This timing gear turns the second rotor of a Roots pump and keeps its lobes 0.36 mm clear of the first rotor's. Sizes in mm, outward from the face of the shaft's bearing.

- Mating gear: 102 between axes, 50 teeth, normal module 2, 20° pressure angle, right-hand helix of 11.36°, teeth from 12.5 to 34.5. Its teeth are 0.08 thinner than nominal. Ratio 1:1.
- The gear sits on a slit sleeve with a 1:10 cone, 40 in diameter at 0 and 36.5 at 35, and can so be set to any angle. A nut presses a 42 washer against it at 39.5.
- The bearing's cap has a 62 bore and reaches 6.5; its screw heads reach 10.5, opposite the teeth.
- It carries a splash disc, 150 × 2 with a 56 bore and three 5.5 holes on a 72 circle, at 36.5.
- 5 N m at 2,900 rpm, in PFPE oil.
- Make 800 a year.

The play between the gears must stay well under the lobes' 0.36 mm. I thin these teeth by 0.08 mm too, which makes 0.16 at the pitch circle, less than half the gap.

The gear has 50 left-hand teeth to match its mate. Module 2 alone would give centres of 100 mm; the 11.36° helix makes them 102.

The tooth force is only 5 / 0.051 = 98 N, so wear matters more than strength. I choose 31CrMoV9, hobbed and then nitrided. Nitriding needs no quench, so the teeth keep the form that the hob gave them. The conical bore is ground first and holds the gear for hobbing, which makes the teeth run true to it.

The bore starts at 6 mm and shares 29 mm with the sleeve. Its hub is 54.8 mm across and enters the cap's bore with 3.6 mm to spare all round. The teeth start 2 mm beyond the screw heads. On the outer side an 84 mm shoulder seats the splash disc, with three M5 threads on a 72 mm circle.

The model, in CadQuery:

```python
"""Driven gear."""

from math import acos, atan, cos, degrees, pi, radians, sin, tan
import cadquery as cq

CENTRES = 102
PITCH_R = CENTRES / 2
M5 = (5, 0.8)
MODULE, TEETH, PRESSURE_ANGLE, BACKLASH = 2, 50, 20, 0.08
HELIX = degrees(acos(MODULE * TEETH / CENTRES))
GEAR_LEAD = pi * CENTRES / tan(radians(HELIX))
TEETH_FROM, TEETH_W, GEAR_LENGTH, GEAR_FILLET = 12.5, 22, 39.5, 1
TAPER_OD = 40
TAPER = 0.1
TAPER_FROM = 6
DISC_BORE = 56
DISC_Z = 36.5
DISC_SCREWS = 72
DISC_THREAD = 12


def gear_teeth(hand):
    """Involute helical teeth; hand is 1 for right, -1 for left."""
    pressure = atan(tan(radians(PRESSURE_ANGLE)) / cos(radians(HELIX)))
    base, root, tip = PITCH_R * cos(pressure), PITCH_R - 1.25 * MODULE, PITCH_R + MODULE

    def flank(r, tooth, side):
        roll = acos(base / r)
        half = pi / (2 * TEETH) - BACKLASH / CENTRES + tan(pressure) - pressure - tan(roll) + roll
        angle = 2 * pi * tooth / TEETH + side * half
        return r * cos(angle), r * sin(angle)

    section = cq.Workplane("XY", origin=(0, 0, TEETH_FROM)).moveTo(*flank(root, 0, -1))
    for k in range(TEETH):
        if k > 0:
            section = section.lineTo(*flank(root, k, -1))
        section = (
            section.threePointArc(flank(PITCH_R, k, -1), flank(tip, k, -1))
            .lineTo(*flank(tip, k, 1))
            .threePointArc(flank(PITCH_R, k, 1), flank(root, k, 1))
        )
    return section.close().twistExtrude(TEETH_W, hand * 360 * TEETH_W / GEAR_LEAD)


def driven_gear_body(rim):
    """Revolves the (r, z) section about z."""
    hub, seat, near, far = DISC_BORE / 2 - 0.6, DISC_SCREWS / 2 + 6, TAPER_FROM, TEETH_FROM + TEETH_W
    return (
        cq.Workplane("XZ")
        .moveTo((TAPER_OD - TAPER * near) / 2, near)
        .lineTo(hub, near)
        .lineTo(hub, TEETH_FROM - GEAR_FILLET)
        .tangentArcPoint((GEAR_FILLET, GEAR_FILLET))
        .lineTo(rim, TEETH_FROM)
        .lineTo(rim, far)
        .lineTo(seat + GEAR_FILLET, far)
        .tangentArcPoint((-GEAR_FILLET, GEAR_FILLET))
        .lineTo(seat, DISC_Z)
        .lineTo(hub + 0.6, DISC_Z)
        .tangentArcPoint((-0.6, 0.6))
        .lineTo(hub, GEAR_LENGTH)
        .lineTo((TAPER_OD - TAPER * GEAR_LENGTH) / 2, GEAR_LENGTH)
        .close()
        .revolve(360, (0, 0), (0, 1))
    )


def disc_holes(d, depth):
    return (
        cq.Workplane("XY", origin=(0, 0, DISC_Z))
        .polarArray(DISC_SCREWS / 2, 0, 360, 3)
        .circle(d / 2)
        .extrude(-depth)
    )


gear = (
    gear_teeth(-1)
    .cut(cq.Workplane("XY").circle(TAPER_OD).extrude(GEAR_LENGTH))
    .union(driven_gear_body(PITCH_R - 3 * MODULE))
    .cut(disc_holes(M5[0], DISC_THREAD))
    .cut(disc_holes(M5[0] - M5[1], DISC_Z - TEETH_FROM))
)

result = gear
```
